Three of these hold the stator of a servo motor's position sensor in its seat, and when they are slackened it must turn a few degrees for zeroing. The sensor has a rim of 37 mm diameter whose rear face is level with the casting round it, and a body of 33.5 mm standing up from that rim; M3 screws sit on a 45 mm circle and pull with about 600 N each, the casting is sunk by 0.3 mm from the rim out to 24.8 mm radius, and a roof begins 29 mm from the axis. The yearly need is 9,000.

Only 1.75 mm of the rim's width can be pressed on, between body and casting, so the clamp is a small bridge: one end on the rim, the other on the casting outside the sunken part, and the screw between. Since both faces are level, a flat plate does it, blanked and pierced in one stroke from S355 and zinc-plated.

The nose reaches 5.5 mm in from the screw, to 17 mm radius, and stays 0.25 mm off the sensor's body. The heel reaches 5 mm out, to 27.5 mm, short of the roof.

At 600 N the rim gets about 220 N, on a lever of 4 mm. Across the 3.4 mm hole, a plate 10 mm wide and 2 mm thick then bends at about 200 MPa, well under the steel's 355 MPa. The rounded corners don't scratch the sensor while it is turned.

CAD program (CadQuery, mm):

```python
"""Resolver clamp. The origin is the screw's centre, 22.5 mm from the sensor's axis, which lies toward -x; z = 0 lies on the rim and the casting."""

import cadquery as cq

CLEARANCE = {3: 3.4, 4: 4.5}
CLAMP_T = 2
CLAMP_W = 10
CLAMP_NOSE = 5.5
CLAMP_HEEL = 5
CLAMP_OUTLINE = [(-CLAMP_NOSE, -CLAMP_W / 2), (CLAMP_HEEL, -CLAMP_W / 2), (CLAMP_HEEL, CLAMP_W / 2), (-CLAMP_NOSE, CLAMP_W / 2)]
CLAMP_CORNER = 1.5

clamp = (
    cq.Workplane("XY")
    .polyline(CLAMP_OUTLINE)
    .close()
    .extrude(CLAMP_T)
    .edges("|Z")
    .fillet(CLAMP_CORNER)
    .cut(cq.Workplane("XY").circle(CLEARANCE[3] / 2).extrude(CLAMP_T))
)

result = clamp
```
